A robot vacuum cleaner needs a visible cover for the middle of its top, 50,000 a year. It lies on a flat deck, in a round recess 242.4 mm across and 1.5 mm deep whose rear edge it should meet flush; the deck has a dimple 8 mm across and 0.8 mm deep at the centre. A round button, 30 mm across, stands 97 mm ahead of the centre, flush with the recess's edge, and must move freely up and down. In front, the recess's rim gives way to a sliding ring, which stays outside a 243.4 mm circle even when pushed in. Dusting, fingers and keys laid on top are the only loads, and no fixings may show.

The cover carries nothing, so its surface decides. Acrylic is hard for a clear-grade plastic and copies a matt texture well. Cutting it from sheet would leave square edges to finish; a mould gives texture, hole and rounded edges in one shot, which pays at 50,000 a year.

The disc is 242 mm across, 0.2 mm clear of the recess's edge, and 1.4 mm thick. Its full underside is free for adhesive tape, so nothing shows. But the tape takes room too: on tape 0.1 mm thick, a disc of 1.5 mm, as thick as the recess is deep, would stand 0.1 mm above the rear edge. At 1.4 mm it lies flush. The hole is 30.8 mm, 0.4 mm clear of the button on each side. That leaves a bridge of 8.6 mm between hole and rim, the weakest place until the panel is stuck down.

The melt enters at the middle of the hidden face and runs 121 mm, about 86 wall thicknesses. From the rim it would run twice as far. The deck's dimple takes the gate mark. The upper edges have a radius of 0.4 mm, pleasant to a cloth.

The model, in CadQuery:

```python
"""Centre panel."""

import cadquery as cq

PANEL_R = 121
PANEL_T = 1.4  # fills the recess, 1.5 deep, together with 0.1 of adhesive tape
BUTTON_D = 30
BUTTON_Y = -97

panel = (
    cq.Workplane("XY")
    .circle(PANEL_R)
    .moveTo(0, BUTTON_Y)
    .circle((BUTTON_D + 0.8) / 2)
    .extrude(PANEL_T)
    .faces(">Z")
    .edges()
    .fillet(0.4)
)

result = panel
```
